A robot's elbow is worked by a bar, and this piece drives the bar. Datum is the drive axis at the robot's mid-plane; distances "out" are to the right, in mm.

The drive shaft ends at 65 out, with six M10 screws on a 54 circle (30°, then every 60°) and three 10 mm dowels on the same circle (0°, 120°, 240°). A ball bearing, 80 × 100 × 10, sits from 47 to 57 out and carries the arm's side wall on your piece. Inside the arm you have room up to 44 out, and from there to the bearing a 94 mm bore. With the arm upright, its rear wall stands 17 to 25 behind the axis from 83 up, and your piece swings 70° up toward it and 65° down.

The bar's pin, 24 mm, is pressed in 170 behind the axis, from 18 out; the bar pulls at 2 out. A sync mark must show at radius 94, 5° below the line to the pin.

Peak torque is 489 N m, with the bar up to 70° from square, so it pulls with 8.4 kN. 1,500 a year.

Journal, web and pin boss lie in different planes, and the shape is too lumpy to cut from plate. It is sand-cast in ductile iron and machined from both sides.

The 80 mm journal runs from the shaft's end to a shoulder at 47 mm and is a sliding fit, so that the bearing is not pressed through its balls. Three dowels share the torque: 489 / (3 × 0.027) = 6 kN each, or 40 MPa on 15 mm of hole.

The web is 21 mm thick and lies between 20 and 41 mm out, 3 mm inside the arm's wall. It dips 40 mm below the straight line, to clear the arm's rear wall when swung up, and is 54 mm deep there. With the bar at 70° to either side, the sideways offset gives at most about 57 MPa there, and bending in the plane at most about 52 MPa more, which the iron bears.

The pin boss is 52 mm across and 40 mm long, to grip the pin. A small cast rib is the sync mark.

CAD program (build123d, mm):

```python
"""Crank."""

from functools import cache
from math import acos, atan2, cos, degrees, dist, radians, sin, tan
from typing import NamedTuple
from build123d import *

def polar(radius, angle, centre=(0, 0)):
    return (centre[0] + radius * cos(radians(angle)), centre[1] + radius * sin(radians(angle)))


def ring(diameter, count, first=0, centre=(0, 0)):
    return [polar(diameter / 2, first + 360 * k / count, centre) for k in range(count)]


CRANK = 170
SHAFT_FACE = 65
HUB_R = 95
HUB_BOLTS = ring(54, 6, 30)
HUB_DOWELS = ring(54, 3)
PIN_BOSS = 18
Z = Vector(0, 0, 1)
PITCH = {3: 0.5, 4: 0.7, 5: 0.8, 6: 1, 8: 1.25, 10: 1.5, 12: 1.5, 16: 2}  # M12 is a fine thread
LEAD_IN = 0.5
DRAFT = 1.5
G6 = -0.012
M7 = -0.01
BEARINGS = {"608": (8, 22, 7), "6002": (15, 32, 9), "6005": (25, 47, 12), "6801": (12, 21, 5), "6804": (20, 32, 7), "6901": (12, 24, 6),
            "6904": (20, 37, 9), "6816": (80, 100, 10), "6818": (90, 115, 13), "6916": (80, 110, 16), "6917": (85, 120, 18),
            "20204": (20, 47, 14), "32005": (25, 47, 15)}  # bore, outside, width
SLIDING_JOURNAL = {size: bore + G6 for size, (bore, _, _) in BEARINGS.items()}  # where a press would go through the balls or rollers
CENTRE = [(0, 0)]
JIG_POINT = 118  # degrees; marks blind holes that are reamed to the full depth, of which this piece has none


class Cut(NamedTuple):
    """A round machined feature: drill, tap, ream, spot (counterbore), room (clearance bore), seat (close bore) or groove (in a bore)."""
    kind: str
    at: Vector
    along: Vector
    d: float
    depth: float
    through: bool
    point: float  # of its drill, in degrees


def heading(a, b):
    return degrees(atan2(b[1] - a[1], b[0] - a[0]))


def holes(kind, plane, spots, d, depth, through=False, point=140, over=M7):
    """Cuts that go down into the plane, or up from it if the depth is negative."""
    way = plane.z_dir * (-1 if depth > 0 else 1)
    return [Cut(kind, plane.from_local_coords((*p, 0)), way, d + over if kind == "seat" else d, abs(depth), through, point) for p in spots]


def flank(y):
    """The plane at y, drawn in x and z; it looks to the robot's right (-y)."""
    return Plane.XZ.offset(-y)


def outline(corners, plane=Plane.XY):
    """A face through corners (x, y) or (x, y, radius)."""
    points, path = [Vector(*c[:2]) for c in corners], []
    if sum(a.cross(b).Z for a, b in zip(points, points[1:] + points[:1])) < 0:
        return outline(corners[::-1], plane)
    for k, (corner, p) in enumerate(zip(corners, points)):
        if len(corner) < 3 or not corner[2]:
            path.append([p])
            continue
        back, on = (points[k - 1] - p).normalized(), (points[(k + 1) % len(points)] - p).normalized()
        half, radius = acos(back.dot(on)) / 2, corner[2]
        crown = p + (back + on).normalized() * (radius / sin(half) - radius)
        path.append([p + back * (radius / tan(half)), crown, p + on * (radius / tan(half))])
    return closed(path, plane)


def closed(path, plane=Plane.XY):
    """A face through single points and three-point arcs, joined by lines."""
    edges = []
    for part, following in zip(path, path[1:] + path[:1]):
        if len(part) == 3:
            edges.append(Edge.make_three_point_arc(*part))
        if (Vector(part[-1]) - Vector(following[0])).length > 1e-6:
            edges.append(Edge.make_line(part[-1], following[0]))
    return plane * Face(Wire(edges))


def hull(circles, plane=Plane.XY, grow=0):
    """The face inside a band laid anticlockwise round circles (x, y, radius)."""
    leaves = [heading(a, b) - degrees(acos((a[2] - b[2]) / dist(a[:2], b[:2]))) for a, b in zip(circles, circles[1:] + circles[:1])]
    arcs = [(c, leaves[k - 1], (leaves[k] - leaves[k - 1]) % 360) for k, c in enumerate(circles)]
    return closed([[polar(c[2] + grow, start + sweep * f, c) for f in (0, 0.5, 1)] for c, start, sweep in arcs], plane)


def disc(d, plane=Plane.XY, at=(0, 0)):
    return plane * Face(Wire.make_circle(d / 2, Plane((*at, 0))))


def spun(profile, plane=Plane.XY, at=(0, 0), mode=Mode.ADD):
    """Revolves corners (radius, height) about the plane's normal."""
    origin = plane.from_local_coords((*at, 0))
    return revolve(outline(profile, Plane(origin, plane.x_dir, -plane.y_dir)), Axis(origin, plane.z_dir), mode=mode)


def bosses(plane, spots, d, height, draft=DRAFT, mode=Mode.ADD):
    """Round bosses, d across on the plane and narrowing away from it."""
    top = d / 2 - abs(height) * tan(radians(draft))
    profile = [(0, 0), (d / 2, 0), (top, height), (0, height)]
    add([spun(profile, plane, spot, Mode.PRIVATE) for spot in spots], mode=mode)


def machine(cuts):
    """Takes the cuts out of the piece; blind threads end in their tap drill."""
    tools = {}
    for cut in cuts:
        r, profile = cut.d / 2, [(0, 0)]
        profile += [(r + LEAD_IN, 0), (r, LEAD_IN)] if cut.kind == "seat" else [(r, 0)]
        profile.append((r, cut.depth))
        if cut.kind == "tap" and not cut.through:
            core = r - PITCH[cut.d] / 2
            profile += [(core, cut.depth), (core, cut.depth + 2 * PITCH[cut.d])]
        if cut.kind == "ream" and not cut.through:
            profile += [(r - 0.1, cut.depth)] if cut.point == JIG_POINT else [(r - 0.1, cut.depth), (r - 0.1, cut.depth + 1)]
        point = profile[-1][0] * tan(radians(90 - cut.point / 2)) if cut.kind in ("drill", "tap", "ream") and not cut.through else 0
        tool = spun([*profile, (0, profile[-1][1] + point)], Plane(cut.at, z_dir=cut.along), mode=Mode.PRIVATE)
        tools.setdefault((cut.kind, cut.d), []).append(tool)
    for alike in tools.values():
        add(alike, mode=Mode.SUBTRACT)


TICK_W, TICK_L, TICK_DEEP = 1.5, 5, 0.5


def cut_ticks(ticks):
    for floor in ticks:
        extrude(hull([(x, 0, TICK_W / 2) for x in (-TICK_L / 2, TICK_L / 2)], floor), 3 * TICK_DEEP, mode=Mode.SUBTRACT)


def slab(face, height, draft=0, edge=0):
    """A prism on a face, along its normal or against it, narrowing by the draft, with its far edge rounded."""
    plane = Plane(face.center(), z_dir=face.normal_at())
    flat, way = plane.to_local_coords(face), Z * abs(height)
    solid = Solid.extrude_taper(flat, way, draft) if draft else Solid.extrude(flat, way)
    if edge:
        solid = solid.fillet(edge, solid.faces().sort_by(Axis.Z)[-1].edges())
    return plane * (solid if height > 0 else solid.mirror(Plane.XY))


CRANK_MARK = polar(HUB_R - 1, 185)  # the sync rib; it lines up with one on the arm's hub when the elbow is at zero
CRANK_WEB, CRANK_BOSS, CRANK_SHOULDER = (-41, -20), -58, -47
BAR_PIN_D = 24
CRANK_CUTS = [
    *holes("tap", flank(-SHAFT_FACE), HUB_BOLTS, 10, 18),
    *holes("ream", flank(-SHAFT_FACE), HUB_DOWELS, 10, 15.5),
    *holes("seat", flank(-PIN_BOSS), [(-CRANK, 0)], BAR_PIN_D, CRANK_BOSS + PIN_BOSS, True),
]


@cache
def crank_skin():
    middle, knee = sum(CRANK_WEB) / 2, (-95, -40, 27)
    with BuildPart() as skin:
        for way in (1, -1):
            for ends in ([(0, 0, 46), knee], [(-90, -42, 24), (-CRANK, 0, 23)]):
                add(slab(hull(ends, flank(middle)), way * (CRANK_WEB[1] - middle), 3, 4))
            add(slab(hull([(*CRANK_MARK, 2.5), (CRANK_MARK[0], -20, 6)], flank(middle)), way * 7, 3))
        bosses(flank(middle), [(-CRANK, 0)], 52, middle - CRANK_BOSS)
        bosses(flank(middle), [(-CRANK, 0)], 52, middle + PIN_BOSS)
        bosses(flank(middle), CENTRE, 86, middle - CRANK_SHOULDER)
        extrude(disc(SLIDING_JOURNAL["6816"], flank(CRANK_SHOULDER)), SHAFT_FACE + CRANK_SHOULDER)
    return skin.part


skin = crank_skin()
cuts = CRANK_CUTS
room = None
ticks = ()

with BuildPart() as piece:
    add(skin)
    if room:
        add(room, mode=Mode.SUBTRACT)
    machine(cuts)
    cut_ticks(ticks)

result = piece.part
```
